Sand must be kept out of the bay at the end of a belt carriage, where the belt is clamped. This part shuts the bay's mouth. Heights are from the axis profile's underside; distances are from the carriage's end face.

- The bay is 31 mm wide, under a roof from height 68 to 72. The belt clamp in it reaches to 2 mm inside the end face, with its top at 67.7, and must not be touched.
- An end cap on the carriage has a web 3 mm thick, from 2 to 5 mm out, with its top at 70. The gap in the cap is 30.4 mm wide, and the cap is 7 mm thick.
- The belt leaves the bay with its back at height 55.6. It travels with the carriage, so nothing slides, but it must not be pressed down.
- Below height 57 the part dips into a slot 32 mm wide.
- It should go on without screws of its own. 24 a year.

Since the belt moves with the carriage, the part needs no soft lip. A stiff cover that stops just above the belt is enough, and printed PA12 does that without a mould.

It is one constant section, 30 mm wide, that fits over the cap's web like a saddle. The front leg is 1.8 mm thick and reaches down to height 56, which leaves 0.4 mm over the belt. The rear leg is short and lies between the web and the carriage.

A small tongue on the rear leg reaches 1.5 mm under the carriage's roof, so the cover cannot lift off once the cap is screwed on.

The top is flush with the carriage, and its front edge is rounded to 1.5 mm.

The part in CadQuery (millimetres):

```python
"""Wiper. Straddles the cap; its tongue hooks under the carriage's roof, its lip shuts the clamp's bay down to the belt."""

import cadquery as cq

CARRIAGE_TOP = 72
BAY_TOP = 68
CLAMP_SLIT_Z = 54
CLAMP_SLIT = 1.6
CAP_L = 7
WIPER_W = 30


lip, top, roof = CLAMP_SLIT_Z + CLAMP_SLIT + 0.4, CARRIAGE_TOP, BAY_TOP - 0.2
edge = [(CAP_L, lip), (CAP_L, top), (0, top), (0, roof), (-1.5, roof), (-1.5, roof - 1.5), (1.8, roof - 1.5),
        (1.8, top - 2), (CAP_L - 1.8, top - 2), (CAP_L - 1.8, lip)]
wiper = (
    cq.Workplane("XZ")
    .polyline(edge)
    .close()
    .extrude(WIPER_W / 2, both=True)
    .faces(">Z")
    .edges(">X")
    .fillet(1.5)
)

result = wiper
```
